- A hardened gear pin, 1.8 mm m6, has to stand firmly in the aluminium deck (6061-T6) of a small gearbox. This part anchors its lower end.
- Datum: deck surface, on the pin's axis. The deck has a 5.0 mm hole, its mouth chamfered by 0.2 mm.
- A motor's face lies 2.7 mm under the deck, below part of that hole; nothing may reach it.
- The pin takes 920 N sideways at stall, reckoned as spread evenly over the 10 mm between this support and a second one above.
- A gear turns on the pin and needs a hard face to stand on, 0.4 mm above the deck. Its lower end is 3.5 mm across.
- Pin and support are pressed in together from above.
- Greased; 5,000 a year.

The deck is soft and the depth is short. With both pin ends clamped, each seat takes 460 N and 920 x 10 / 12 = 767 N mm. About the middle of a 2.6 mm deep seat, 1.7 mm below the gear's thrust face, the moment is 767 + 460 x 1.7 = 1,549 N mm. A bare 1.8 mm hole would see about 860 MPa at its edge, and 6061-T6 yields at 276. A body 5 mm across touches the hole over 2.2 mm only, as the hole's mouth and the body's far end are each chamfered by 0.2. The seat's edge then sees 460 / (5 x 2.2) + 6 x 1,549 / (5 x 2.2 x 2.2) = 426 MPa, which is past yield. The flange takes part of the moment, but it must take about 600 N mm to keep the seat from yielding at stall, and its share is not reckoned here. The deck must therefore change to 7075-T6, which yields at about 500 MPa and bears the 426 without the flange's help; a bare hole would still fail in it.

So it is a turned bush in 42CrMo4, 3 mm long overall, which ends 0.1 mm above the motor's face. The outside is 5.02 mm, a press fit in the 5.0 hole. The bore is reamed to 1.79 and grips the pin.

The flange, 6.2 across and 0.4 thick, is the gear's thrust face. It also stops the bush at the right depth and takes the press ram. Chamfers at the far end and at the bore's mouth start both press fits straight.

CAD program (build123d, mm):

```python
"""Deck bush, drawn upside down: the flange's thrust face lies on z = 0, which is 0.4 above the deck, and the body points to +Z."""

from build123d import *

EDGE = 0.1  # broken edges
CHAMFER = 0.2
PIN_B_D = 1.8
PIN_PRESS = 0.01
BUSH_D, BUSH_L, BUSH_FLANGE_D, BUSH_FLANGE_T = 5, 3, 6.2, 0.4  # a steel bush clamps each end of pin B, which takes 920 N at stall
PRESS = 0.02
UP = (Align.CENTER, Align.CENTER, Align.MIN)
bore = PIN_B_D - PIN_PRESS

with BuildPart() as bush:
    Cylinder(BUSH_FLANGE_D / 2, BUSH_FLANGE_T, align=UP)
    Cylinder((BUSH_D + PRESS) / 2, BUSH_L, align=UP)
    chamfer(bush.edges().group_by(Axis.Z)[-1], CHAMFER)
    with Locations(Plane.XY.reverse()):
        CounterSinkHole(bore / 2, bore / 2 + EDGE, BUSH_L, 90)

result = bush.part
```
